- Joins two folding blades to a drone's motor bell.
- Datum: the bell's top face on the rotor axis, z up.
- Four M3 screws enter the bell at (±10, ±5). The shaft's head, 12 mm wide and 2.5 mm high, stands up in the middle.
- Two blade pins of 8.04 mm are pressed in from below at (0, ±22).
- The blade roots with their washers need 11 mm of height. Above them lies a 2.5 mm plate, its underside at z = 16, which also holds the pins. Two M3 screws at (0, ±5) fasten it.
- Each blade pulls outward with 2.0 kN at 6,000 rpm, at z = 10.9. Motor torque is up to 2.8 N m.
- Spray, dust and sun; 18,000 a year.

The blades' height and the plate leave 5 mm for the hub's body. The plate takes a little over half of each pull, so about 0.9 kN reaches the hub. On 8 x 5 mm of pin hole that is 22 MPa, which A380 bears easily. At 18,000 a year the hub is die-cast.

The body is a bar 20 mm wide with round ends, which leaves 6 mm of metal beside each pin. It widens in the middle round the four screws. Two posts rise 11 mm to carry the plate, and a thin rib ties them together. A recess underneath centres the hub on the shaft's head.

Casting can't hold the pin seats, so one jig reams them to 8 mm and taps the posts. Flanks and posts have draft, and paint protects the surface.

CAD program (CadQuery, mm):

```python
"""Propeller hub. The bell's top face, z = 0 in the brief, lies at z = 38 here."""

import math
import cadquery as cq

CAST_DRAFT = 2
CLEAR = {3: 3.4, 4: 4.5, 5: 5.5}  # clearance holes, ISO 273 medium
BLADE_PIVOT_R = 22
BELL_Z = (31, 38)
SHAFT_HEAD = (12, 2.5)
HUB_SCREWS = [(x, y) for x in (-10, 10) for y in (-5, 5)]
HUB_POSTS = [(0, -5), (0, 5)]
POST_TAP_DEPTH = 6.5
HUB_W = 20
BLADE_PIVOTS = [(0, BLADE_PIVOT_R), (0, -BLADE_PIVOT_R)]
HUB_FACE = 43
PIN_D = 8  # the pin lies in reamed holes of hub and plate, and takes the blade's pull of 2 kN at full speed in double shear
HUB_GAP = 11
HUB_TOP = HUB_FACE + HUB_GAP


def tan(degrees):
    return math.tan(math.radians(degrees))


def turned(profile):
    """A solid of revolution from (radius, station) corners, about Z."""
    return cq.Workplane("XZ").polyline(profile).close().revolve(360, (0, 0), (0, 1))


def boss(d, root, top, draft):
    """A round boss along Z that has its diameter at the top and widens toward the root."""
    return turned([(0, root), (d / 2 + abs(top - root) * tan(draft), root), (d / 2, top), (0, top)])


def pad(length, width, root, top, draft):
    """A rib or pad along Z that has its size at the top and widens toward the root."""
    grow = abs(top - root) * tan(draft)
    return (
        cq.Workplane("XY", origin=(0, 0, root))
        .rect(length + 2 * grow, width + 2 * grow)
        .workplane(offset=top - root)
        .rect(length, width)
        .loft(ruled=True)
    )


def tapped_hole(d, pitch, depth):
    """A blind thread down from z = 0, over its deeper core hole."""
    core, floor = (d - pitch) / 2, -depth - 3 * pitch
    return turned([(0, 0), (d / 2, 0), (d / 2, -depth), (core, -depth), (core, floor), (0, floor - core / tan(59))])


def propeller_hub_casting():
    seat = BELL_Z[1]
    base = cq.Workplane("XY", origin=(0, 0, seat))
    flange = cq.Sketch().rect(*(2 * v + 8 for v in HUB_SCREWS[-1])).vertices().fillet(4)
    hub = base.slot2D(2 * BLADE_PIVOT_R + HUB_W, HUB_W, 90).extrude(HUB_FACE - seat, taper=3)
    hub = hub.union(
        cq.Workplane("XY", origin=(0, 0, seat)).placeSketch(flange).extrude(HUB_FACE - seat, taper=3)
    )
    for x, y in HUB_POSTS:
        hub = hub.union(boss(6.2, HUB_FACE, HUB_TOP, CAST_DRAFT).translate((x, y, 0)))
    hub = hub.union(pad(2.4, 2 * HUB_POSTS[1][1], HUB_FACE, HUB_TOP - 1, CAST_DRAFT))
    hub = hub.cut(boss(SHAFT_HEAD[0] + 0.1, seat, seat + SHAFT_HEAD[1] + 0.3, 3))  # pilot on the shaft's head
    for x, y in HUB_SCREWS:
        hub = hub.cut(boss(CLEAR[3] - 0.1, HUB_FACE, seat, 3).translate((x, y, 0)))
    return hub


hub = propeller_hub_casting()
hub = hub.cut(
    cq.Workplane("XY", origin=(0, 0, BELL_Z[0])).pushPoints(BLADE_PIVOTS).circle(PIN_D / 2).extrude(HUB_TOP - BELL_Z[0])
)
for x, y in HUB_POSTS:
    hub = hub.cut(tapped_hole(3, 0.5, POST_TAP_DEPTH).translate((x, y, HUB_TOP)))

result = hub
```
